Masonry falls on the cylinder that tilts a demolition robot's tool, and this guard shields its 73 mm barrel; 60 are made a year. With the foot pin as datum, x along the barrel and y outward, the barrel ends at x = 495 and has two pads with M8 threads at x = 60 and 92, their faces at y = 52. A second guard, 90 mm wide with its top at y = 45, slides beneath on the rod, and its plastic slider travels from x = 120 to 469 with its tip at y = 51.6, where it can prop this guard; at the foot, fork plates of 38 mm radius stand up to 47 mm either side of the middle, and bosses of 32 mm radius from there to 64 mm. The foot eye's grease nipple points outward at x = 0, in the middle, its tip at y = 29.

I make it a channel of 3 mm DC01, laser cut, bent and powder coated. Four 45° bends give it sloping shoulders, which shed rubble and stiffen it lengthwise.

The roof's underside sits on the pads at y = 52, 7 mm above the sliding guard. Outside it is 104 mm wide, which leaves 4 mm each side of that guard. It runs to x = 498, just past the barrel's end.

At the foot the full channel would hit the bosses, so it starts at x = 36, 4 mm clear of them. From there only a flat tongue, 48 mm wide, carries on over the eye to x = -24. Left whole, it would shut off the eye's grease nipple: the 23 mm between them is too little for a grease gun's coupler. So the tongue has a 24 mm hole at x = 0, on its middle line, and the coupler, about 15 mm across, goes through it straight onto the nipple. Grit falls through as well, so the nipple is wiped before greasing.

Both screws are near the foot, so the far end overhangs by some 400 mm. The slider props it 0.4 mm below the roof. With the rod drawn in, the slider is near the foot as well, and a heavy stone may then bend the free end.

The model, in build123d:

```python
"""Tilt guard."""

from math import asin, degrees, radians, tan
from build123d import *

T3 = 3.04
CLEAR = {3: 3.2, 5: 5.5, 6: 6.6, 8: 9, 10: 11, 12: 13.5, 16: 17.5, 20: 22}
TILT_GUARD_H = 52
TILT_GUARD_SCREWS = (60, 92)


def outline(*nodes):
    """A face through corners (x, y), rounded corners (x, y, r) and eyes; counter-clockwise if it has eyes."""
    nodes = [(*node, 0, 0)[:4] for node in nodes]
    runs, edges = [], []
    for a, b in zip(nodes, nodes[1:] + nodes[:1]):
        chord = Vector(b[:2]) - Vector(a[:2])
        way = chord.normalized().rotate(Axis.Z, degrees(asin((a[3] - b[3]) / chord.length)))
        out = Vector(way.Y, -way.X)
        runs.append([Vector(a[:2]) + out * a[3], Vector(b[:2]) + out * b[3], way])
    for node, before, after in zip(nodes, runs[-1:] + runs, runs):
        setback = node[2] * tan(radians(before[2].get_angle(after[2])) / 2)
        before[1], after[0] = before[1] - before[2] * setback, after[0] + after[2] * setback
    for node, before, after in zip(nodes, runs[-1:] + runs, runs):
        if node[2] or node[3]:
            edges.append(Edge.make_tangent_arc(before[1], before[2], after[0]))
        edges.append(Edge.make_line(after[0], after[1]))
    face = Face(Wire(edges))
    return face if face.normal_at().Z > 0 else -face


def bent_section(t, radius, *points):
    """The section of bent sheet whose metal lies left of the line through the points."""
    points = [Vector(p) for p in points]
    ways = [(b - a).normalized() for a, b in zip(points, points[1:])]
    near, far = [], []
    for p, u, v in zip(points, ways[:1] + ways, ways + ways[-1:]):
        turn = u.cross(v).Z
        q = p + (u + v).rotate(Axis.Z, 90) * (t / (1 + u.dot(v)))
        radii = (0, 0) if abs(turn) < 1e-6 else (radius + t, radius) if turn > 0 else (radius, radius + t)
        near.append((p.X, p.Y, radii[0]))
        far.append((q.X, q.Y, radii[1]))
    return outline(*near, *far[::-1])


def rod(d, a, b, mode=Mode.ADD):
    """A round from point a to point b."""
    axis = Vector(b) - Vector(a)
    add(Solid.make_cylinder(d / 2, axis.length, Plane(a, z_dir=axis)), mode=mode)


def bore(d, a, b):
    rod(d, a, b, Mode.SUBTRACT)


def block(xs, ys, zs, radius=0, mode=Mode.ADD):
    """A block between limits in x, y and z, its edges rounded."""
    solid = Solid.make_box(*(abs(b - a) for a, b in (xs, ys, zs)), Plane((min(xs), min(ys), min(zs))))
    add(solid.fillet(radius, solid.edges()) if radius else solid, mode=mode)


def holes_at(d, seats, depth=12):
    """Holes under screw seats."""
    for seat in seats:
        bore(d, (seat * Pos(0, 0, 2)).position, (seat * Pos(0, 0, -depth)).position)


def seat(point, normal):
    """A place whose z points along the normal."""
    return Plane(point, z_dir=normal).location


def guard_channel(top, half, low, start, end, screws):
    """A channel with bevelled shoulders along x, its roof's underside at y = top."""
    roof = top + T3
    with BuildPart() as part:
        section = bent_section(T3, 4, (low, -half), (roof - 22, -half), (roof, 22 - half), (roof, half - 22), (roof - 22, half), (low, half))
        extrude(Plane.YZ.offset(start) * section, end - start)
        holes_at(CLEAR[8], [seat((x, roof, 0), (0, 1, 0)) for x in screws])
    return part.part


with BuildPart() as part:
    add(guard_channel(TILT_GUARD_H, 52, -8, 36, 498, TILT_GUARD_SCREWS))
    block((-24, 36), (TILT_GUARD_H, TILT_GUARD_H + T3), (-24, 24))
    holes_at(24, [seat((0, TILT_GUARD_H + T3, 0), (0, 1, 0))])  # to the grease nipple

result = part.part
```
